Two separate outputs, each 12 V ±5% at 4.16 A, are needed on a ring transformer whose 230 V primary has 1,285 turns and about 22 ohm hot. They must have equal voltage and resistance, so that they can be paralleled. The insulated primary leaves a hole radius of 19.9 mm and a rim radius of 44.45 mm, or 47.9 mm over the thermal fuse and joints, which reach 46 mm counter-clockwise from the mains exit; stay outside radius 16 mm in the hole and add no more than 2 mm at the rim, where only the output leads, 2 mm thick in their sleeving, may lie on top of the turns. A flat mains sleeve, 5.5 mm wide, runs 22 mm round the rim under these turns, then rises upward through them at the exit. The turns must hold it against a 25 N pull. Four output connections leave upward, within 25 mm clockwise of that exit, and stand the same pull. Make 20,000 sets a year, for class B duty.

With 0.179 V a turn, 75 turns give 13.4 V unloaded. Copper of 1.25 mm runs at 3.4 A/mm², and the drops in both windings bring that to about 12 V at full load.

I wind both wires side by side in one pass, so their turns and lengths match. Over enamel the 150 wires take 202 mm. The hole offers 233 mm in two layers, which build 3.2 mm, and one layer of 1.4 mm covers the rim. Grade 2 enamel keeps the outputs apart.

About 12 wires cross the buried part of the sleeve and clamp it by their tension. Where the sleeve rises, the turns part by 8 mm. The opening closes 13 mm below the middle plane and at 22 mm radius on the end face, so every turn stays whole.

The four ends come up through the rim at 8.5, 12.5, 17.5 and 21.5 mm from the exit. They are the winding's own wire, left long as leads, so there is no joint to pull apart.

The part in CadQuery (millimetres):

```python
"""Secondaries. Both 12 V windings, wound side by side in one pass all round the ring, over the fuse, the joints and the sleeve's foot."""

import cadquery as cq
import math

SECONDARY_WIRE = 1.25
CORE_OD = 82
CORE_ID = 50
CORE_H = 32
CAP_WALL = 0.9
CAPPED = 1.55  # what the caps add to each wall of the core, with play and draft
EYE, RIM = CORE_ID / 2 - CAPPED, CORE_OD / 2 + CAPPED
PRIMARY = (2.9, 1.6)
BARRIER = (3.55, 1.9)  # six layers of film at the rim, for 4 kV
SECONDARY = (6.75, 3.3)  # both windings: one layer at the rim, two in the hole, where they fill 202 of 233 mm
ARCH, CORNER = 1.25, 1.5  # wire and film arch over the outer corners: height and radius, for each mm of build
BARRIER_T = BARRIER[1] - PRIMARY[1]
SECONDARY_T = SECONDARY[1] - BARRIER[1]
MID = 23.6  # the parting is cut up to this height above the ring's middle plane, which is z = 0
MAINS_AT = 86.5  # the exit's angle from +x
OUTPUT_S = {"black": -8.5, "red": -12.5, "orange": -17.5, "grey": -21.5}
OUTPUT_ROOT, OUTPUT_Z = -15, -8  # where an output leaves its winding, and where it enters its sleeving
PARTING_W, PARTING_R, PARTING_Z = 8, 22, -13  # the secondaries' turns part this wide round the sleeve, and close up here
MOUTH_S = 3.5
JOINT_L = 14
JOINT_S = 39
TAIL_BEND = 1.2
PAD_T = 0.3
ANCHOR_T = 0.06
SWELL_Z, SWELL_R = 11, 6  # the flat crest and the flanks of what is wound over leads and joints
SLEEVE_T = 3.1
OUTPUT_D = 2
PAD_R = RIM + PRIMARY[1]
SECONDARY_R = RIM + SECONDARY[1]
MAINS_R, OUTPUT_R = PAD_R + PAD_T + SLEEVE_T / 2, SECONDARY_R + OUTPUT_D / 2
CREST_R = MAINS_R + SLEEVE_T / 2


def arc(length):
    return math.degrees(length / MAINS_R)


def on_rim(s, z=0, radius=MAINS_R):
    """A frame that touches the ring at s and z: x runs counter-clockwise, y up, z outward."""
    angle = math.radians(MAINS_AT + arc(s))
    x, y = math.cos(angle), math.sin(angle)
    return cq.Plane(origin=(radius * x, radius * y, z), xDir=(-y, x, 0), normal=(x, y, 0))


def section(hole, rim):
    """The ring's radial section at a build: crowned toward the hole, all corners round."""
    r0, h0 = EYE - hole, CORE_H / 2 + CAP_WALL + hole
    r1, h1 = RIM + rim, CORE_H / 2 + CAP_WALL + ARCH * rim
    return (
        cq.Sketch()
        .polygon([(r0, -h0), (r1, -h1), (r1, h1), (r0, h0), (r0, -h0)])
        .vertices("<X")
        .fillet(CAP_WALL + hole)
        .reset()
        .vertices(">X")
        .fillet(CAP_WALL + CORNER * rim)
        .reset()
    )


def ring(build):
    """All that lies within a layer's outer face."""
    return cq.Workplane("XZ").placeSketch(section(*build)).revolve(360, (0, 0, 0), (0, 1, 0))


def polar(radius, angle, ahead=0):
    """The point at a radius and an angle, moved ahead along the tangent."""
    x, y = math.cos(math.radians(angle)), math.sin(math.radians(angle))
    return radius * x - ahead * y, radius * y + ahead * x


def swell(first, last, crest, film):
    # The room that a layer spans where it passes over leads and joints, grown by film
    # Taut turns run straight from the crest to the ring's shoulders; here the flanks are round
    spine, half = crest - SWELL_R - 1, SWELL_R + 1 + film
    inner, outer = spine - half, spine + half
    start, end = MAINS_AT + arc(first), MAINS_AT + arc(last)
    middle = (start + end) / 2
    return (
        cq.Workplane("XY")
        .moveTo(*polar(outer, start))
        .threePointArc(polar(outer, middle), polar(outer, end))
        .threePointArc(polar(spine, end, half), polar(inner, end))
        .threePointArc(polar(inner, middle), polar(inner, start))
        .threePointArc(polar(spine, start, -half), polar(outer, start))
        .close()
        .extrude(SWELL_Z + SWELL_R + film, both=True)
        .faces("|Z")
        .edges()
        .fillet(SWELL_R + film)
    )


def mains_swell(film, start):
    """Lies tight on the mains sleeve, the fuse and the joints; cut off square at start."""
    size = 2 * MAINS_R
    beyond = cq.Workplane(on_rim(start)).box(size, size, size, centered=(False, True, True))
    return swell(0, JOINT_S + JOINT_L / 2, CREST_R + ANCHOR_T, film).intersect(beyond)


def parting():
    """The sleeve pushes the turns on each side of it apart; they close up down the rim and toward the hole, so each stays whole."""
    reach = 2 * MAINS_R - PARTING_R
    wedge = (
        cq.Workplane("XY")
        .polyline([(PARTING_R, 0), (reach, -PARTING_W), (reach, PARTING_W)])
        .close()
        .extrude(MID, both=True)
        .rotate((0, 0, 0), (0, 0, 1), MAINS_AT)
    )
    front = (
        cq.Workplane(on_rim(0))
        .polyline([(0, PARTING_Z), (PARTING_W, MID), (-PARTING_W, MID)])
        .close()
        .extrude(MAINS_R, both=True)
    )
    return wedge.intersect(front)


def rim_wire(d, *corners):
    """A wire bent along the rim, through corners (s, z, radius)."""
    bent = cq.Wire.makePolygon([on_rim(*corner).origin for corner in corners]).fillet(TAIL_BEND)
    steps = round(1.5 * bent.Length())
    marks = [k / steps for k in range(steps + 1)]
    path = cq.Edge.makeSpline([bent.positionAt(t) for t in marks])
    circles = [cq.Wire.makeCircle(d / 2, path.positionAt(t), path.tangentAt(t)) for t in marks]
    return cq.Workplane(obj=cq.Solid.makeLoft(circles))


windings = (
    ring(SECONDARY)
    .union(mains_swell(BARRIER_T + SECONDARY_T, MOUTH_S))
    .cut(ring(BARRIER))
    .cut(mains_swell(BARRIER_T, MOUTH_S))
    .cut(parting())
)
for s in OUTPUT_S.values():
    windings = windings.union(
        rim_wire(
            SECONDARY_WIRE,
            (s, OUTPUT_ROOT, SECONDARY_R - SECONDARY_T / 2),
            (s, OUTPUT_Z - 2, OUTPUT_R),
            (s, OUTPUT_Z, OUTPUT_R),
        )
    )

result = windings
```
